A soft pad is wanted for the rear of each leg support on a training chair, where the underside of the thigh rests.

- It is glued to a flat facet of a firm foam block. The facet is 154 mm wide and 113 mm long.
- At the facet's front end the block steps up by 8 mm. The thigh passes over that step.
- At the sides and the rear the block falls away.
- A thigh weighs about 13 kg for the heaviest user; the seat and the calf rest carry part of that. It shifts a little as the leg is moved, many times an hour.
- Bare skin or thin clothing touches it. It is wiped with disinfectant between users.
- Two per chair, 400 a year.

Wiping and rubbing rule out open foam, and a sewn cover on so small a pad would put seams under the thigh. Integral-skin polyurethane forms its own closed surface in a shut mould, in one shot.

The pad is 9 mm thick, so it stands 1 mm above the step and the thigh meets the pad first. At 146 × 106 mm, even the whole 13 kg would press on it with only about 8 kPa, which is gentle.

It keeps 4 mm back from the sides and the rear of the facet, and 3 mm from the step. That leaves room for placing it by hand, and no edge hangs over to be peeled off.

The upper edge is rounded to 6 mm, since the thigh shifts across it. The corners have 18 mm at the rear and 10 mm at the step. The sides lean 3° for the mould. Left and right are alike.

The part in CadQuery (millimetres):

```python
"""Thigh pad."""

import math
import cadquery as cq

DRAFT = 3
THIGH_W = 154
THIGH_TOP = [(0, 19), (-70, 19), (-70, 28), (-130, 27), (-186, 21), (-186, 13), (-298, -4)]
THIGH_PAD_T = 9

half, length = THIGH_W / 2 - 4, math.dist(*THIGH_TOP[-2:])

outline = (
    cq.Sketch()
    .polygon([(-half, 4 - length), (half, 4 - length), (half, -3), (-half, -3), (-half, 4 - length)])
    .vertices("<Y")
    .fillet(18)
    .reset()
    .vertices(">Y")
    .fillet(10)
    .reset()
)

result = (
    cq.Workplane("XY")
    .placeSketch(outline)
    .extrude(THIGH_PAD_T, taper=DRAFT)
    .faces(">Z")
    .edges()
    .fillet(6)
)
```
